- Joins the minus end of one AAA cell to the plus end of the next in a toy's battery box.
- Datum: the axis of the minus cell. The plus cell's axis is 10.7 mm beside it.
- Slot in the plastic box: 0.4 mm thick, reaching 4.7 mm past each cell's axis, both at its closed top. From there its walls lean out by 0.5° toward the door. The room is 5.4 mm above the axes and 5.5 mm below them, and the contact enters from the door's side.
- The minus cell presses on a bought conical spring of 0.5 mm wire, whose first coil is 7 mm across. The contact must hold that spring for good.
- A post beside the plus cell's axis stands 1.4 mm out from the end wall. A reversed cell's flat end rests on it and must not touch the contact.
- Current: 0.25 A, and 0.67 A for a moment. Cell force: up to 7 N.
- Need: 400,000 a year. The contact must stay in when the cells are out.

A flat plate can do all of this if one press tool forms its details. I use 0.3 mm steel strip, nickel plated so that it does not rust and keeps a clean contact.

The plate is 19.9 × 10.4 mm and slides into the slot with 0.1 mm to spare at each end. Barbs stand 0.24 mm out on both edges. They sit 5.4 mm below the slot's closed top, where its draft leaves 0.15 mm at each end, and bite about 0.09 mm into the plastic, so the contact stays in without cells.

On the minus side, two claws, 1.2 mm wide, are cut from the plate and stood up. Once the spring lies between them, they are curled shut over its first coil. No solder is needed.

On the plus side, a pip is pressed 0.7 mm out, 2.4 mm across at its top. With the strip behind it, its tip is 1.0 mm from the wall. A button reaches it, while a reversed cell's flat end stays 0.4 mm away.

The part in build123d (millimetres):

```python
"""Bridge contact."""

import math
from build123d import *

RIB_DRAFT = 0.6  # default angle of a post, in degrees; the pip has its own
CELL_PITCH = 10.7
STRIP, CONTACT_W, CONTACT_H, CONTACT_R, TAG_R = 0.3, 9.2, 10.4, 0.4, 0.6  # the last two: corner radii
PIP_D, PIP_H = 2.4, 0.7  # the embossed pip that a cell's button bears on
CLAW_ROOT, CLAW_W, CLAW_L, CLAW_CURL = 3.7, 1.2, 1.8, 0.42  # two claws are lanced upright, then curled shut round a spring's first coil
BARB_L, BARB_TIP, BARB_OUT = 1.6, 0.4, 0.24  # barbs on both edges bite into the box's slots
CONE_WIRE = 0.5
TAG_AT, TAG_W, TAG_L, TAG_HOLE, TAG_EYE = 2.4, 2.4, 4, 1, 2.6  # the eye's height over the plate's edge


def post(x, z, d, start, end, angle=RIB_DRAFT, plane=Plane.XZ):
    """A round post, here the pip, of diameter d at the height start; it widens by the angle toward end."""
    at = Plane(plane.from_local_coords((x, z, start)), x_dir=plane.x_dir, z_dir=plane.z_dir * math.copysign(1, end - start))
    long = abs(end - start)
    return Solid.make_cone(d / 2, d / 2 + long * math.tan(math.radians(angle)), long, at) if angle else Solid.make_cylinder(d / 2, long, at)


def outline(corners):
    """A polygon whose corners (x, y, radius) are rounded."""
    with BuildSketch() as sketch:
        Polygon(*[c[:2] for c in corners], align=None)
        for x, y, radius in corners:
            if radius:
                fillet(sketch.vertices().sort_by_distance((x, y, 0))[0], radius)
    return sketch.face()


def contact_outline(length, tag):
    """Corners (x, y, radius) of a contact plate, about the axis of its first cell."""
    top = CONTACT_H / 2
    barb = [(0, BARB_L / 2), (BARB_OUT, BARB_TIP / 2), (BARB_OUT, -BARB_TIP / 2), (0, -BARB_L / 2)]
    edge = lambda x, way: [(x, top, CONTACT_R), *[(x + way * out, y, 0) for out, y in barb], (x, -top, CONTACT_R)]
    near, far = TAG_AT - TAG_W / 2, TAG_AT + TAG_W / 2
    solder_tag = [(far, top, STRIP / 2), (far, top + TAG_L, TAG_R), (near, top + TAG_L, TAG_R), (near, top, STRIP / 2)]
    return edge(-CONTACT_W / 2, -1) + edge(length - CONTACT_W / 2, 1)[::-1] + solder_tag * tag


def claw(shut):
    """A claw with its root at x = 0: upright as it is lanced, or curled shut over the wire."""
    wire, outer, inner = STRIP + CONE_WIRE / 2, CLAW_CURL + STRIP / 2, CLAW_CURL - STRIP / 2
    with BuildPart() as tab:
        with BuildSketch(Plane.XZ):
            if shut:
                with Locations((-CLAW_CURL, wire)):
                    Circle(outer)
                    Circle(inner, mode=Mode.SUBTRACT)
                    Rectangle(2 * outer, outer, align=(Align.CENTER, Align.MAX), mode=Mode.SUBTRACT)
            with Locations((0, STRIP / 2)):
                Rectangle(STRIP, wire - STRIP / 2 if shut else CLAW_L, align=(Align.CENTER, Align.MIN))
        extrude(amount=CLAW_W / 2, both=True)
    return tab.part


length = CONTACT_W + CELL_PITCH
tag = False
claws = True
pip_x = CELL_PITCH
shut = True

tab = claw(shut)
with BuildPart() as plate:
    extrude(outline(contact_outline(length, tag)), STRIP, dir=(0, 0, 1))
    if tag:
        with Locations((TAG_AT, CONTACT_H / 2 + TAG_EYE)):
            Hole(TAG_HOLE / 2)
    if claws:
        with PolarLocations(CLAW_ROOT, 2, 90):
            Box(CLAW_L, CLAW_W, 2 * STRIP, align=(Align.MAX, Align.CENTER, Align.MIN), mode=Mode.SUBTRACT)
            add(tab)
    if pip_x is not None:
        for z, mode in ((STRIP, Mode.ADD), (0, Mode.SUBTRACT)):
            add(post(pip_x, 0, PIP_D, z + PIP_H, z, 45, Plane.XY), mode=mode)

result = plate.part
```
